Under a drone motor's lower bearing something has to hold the shaft in, since the propeller tries to lift it out with 82 N.

The bearing's inner ring is 12 mm bore and 15.8 mm outside. Its seal begins at 16 mm and must not be touched. The shaft ends 0.5 mm inside the ring and has an M4 thread on its axis. Above the ring a spacer, the upper bearing's inner ring and the motor's bell are stacked up to the shaft's head. The screw is a button head, 7.6 mm across, tightened to 1.2 N m, about 1.5 kN.

The ring's lower face is 3 mm above the motor's mounting face. Below that face only the screw head has room, in a hole 22 mm across. The part spins with the shaft at up to 6,200 rpm and gets wet. Make 1,200 a year.

A plain disc does this. The screw's clamping force is the real load: 1.5 kN against 82 N of lift.

The disc spans from the screw head's edge, at radius 3.8 mm, to the ring's bore at 6 mm. That is 1,500 N × 2.2 mm = 3.3 N m round the whole disc. It dishes the disc, so each section from hole to edge bears 3.3 / 2π = 0.53 N m. Annealed stainless 303 yields at 190 MPa at worst. With the outside at 15 mm, for the reason given below, the section is 5.25 mm wide. At 2 mm thickness it carries 190 × 2² / 4 × 5.25 = 1.0 N m before it gives way, 1.9 times the load; at 1.5 mm it would be 0.56 N m, hardly more than the load. The hole's edge alone would see about 290 MPa, so it yields a little at the first tightening and then settles. The 2 mm disc also stays 1 mm above the mounting face.

Its outside is 15 mm, a little less than the inner ring's. The hole is 4.5 mm for the M4 screw, so the disc can sit 0.25 mm off centre. At the ring's own 15.8 mm its edge would then reach radius 8.15 mm, 0.15 mm over the seal. At 15 mm the edge stays within 7.75 mm, off the seal, and the disc still bears on most of the ring's face.

Being round, it adds little imbalance: 2.6 g set 0.25 mm off centre pull with 0.3 N at 6,200 rpm. It is faced, turned, drilled and parted from bar, and stainless needs no coating in the wet.

CAD program (build123d, mm):

```python
"""Shaft retainer. Clamps inner rings, spacer and bell against the shaft's head, and carries the lift into the lower bearing.

z = 0 is its lower face, 1 mm above the motor's mounting face."""

from build123d import *

CLEAR = {3: 3.4, 4: 4.5, 12: 12.2}
RETAINER_D = 15  # off the bearing's seal, which begins at 16, even when the disc sits 0.25 off centre
RETAINER_T = 2


def turned(profile):
    """A solid of revolution about z from (radius, z) corners."""
    with BuildPart() as part:
        with BuildSketch(Plane.XZ):
            Polygon(*profile, align=None)
        revolve(axis=Axis.Z)
    return part.part


outer = RETAINER_D
inner = CLEAR[4]
height = RETAINER_T

result = turned([(inner / 2, 0), (outer / 2, 0), (outer / 2, height), (inner / 2, height)])
```
